Between a gripper's cam and each finger pin runs a loose roller, in a cam slot 4.12 mm wide and 2.3 mm deep. Heights are from the cam's underside: there the pin is 2.9 mm thick and narrows by a 45° cone to a 2.4 mm tip that ends at 3.3 mm, a fixed ceiling lies at 3.6 mm, and on one of the two rollers a plate 1 mm thick with a 4.1 mm hole rests on the cam and must be carried along. The pin is pushed in from below without sight of the roller, blows reach 240 N at the stroke's ends, and the yearly need is 3,000.

The ceiling can do the work of a retaining ring. At 3.3 mm high the roller can lift only 0.3 mm, so it can't leave the pin. The same height covers the 2.3 mm cam and the 1 mm plate, so one roller serves both sides.

Outside it is 4 mm, which leaves 0.12 mm in the slot: it bears on one flank and rolls. The 2.5 mm bore turns freely on the 2.4 mm tip and leaves a wall of 0.75 mm.

Both ends of the bore are countersunk to 2.9 mm. The lower one catches the pin's tip at assembly and then rests on its cone. With two alike, the roller can't be put in upside down.

It is turned from 420 stainless, then hardened and ground, because a thin wall under repeated blows would wear or flatten if soft.

The part in CadQuery (millimetres):

```python
"""Pin roller. Runs in the cam, and reaches nearly to the fixed ceiling, which keeps it on. One of the two also carries the plate along."""

import cadquery as cq

EDGE = 0.2                      # the outer edges are broken by half of this
PIN_NECK_D = 2.9
PIN_ROLLER_OD, PIN_ROLLER_ID, PIN_ROLLER_H = 4, 2.5, 3.3
outside = PIN_ROLLER_OD
inside = PIN_ROLLER_ID
height = PIN_ROLLER_H
mouth = PIN_NECK_D

roller = (
    cq.Workplane("XY")
    .circle(outside / 2)
    .extrude(height)
    .edges("%CIRCLE")
    .chamfer(EDGE / 2)
    .faces(">Z")
    .workplane()
    .hole(inside)
    .edges(cq.selectors.RadiusNthSelector(0))
    .chamfer((mouth - inside) / 2)
)

result = roller
```
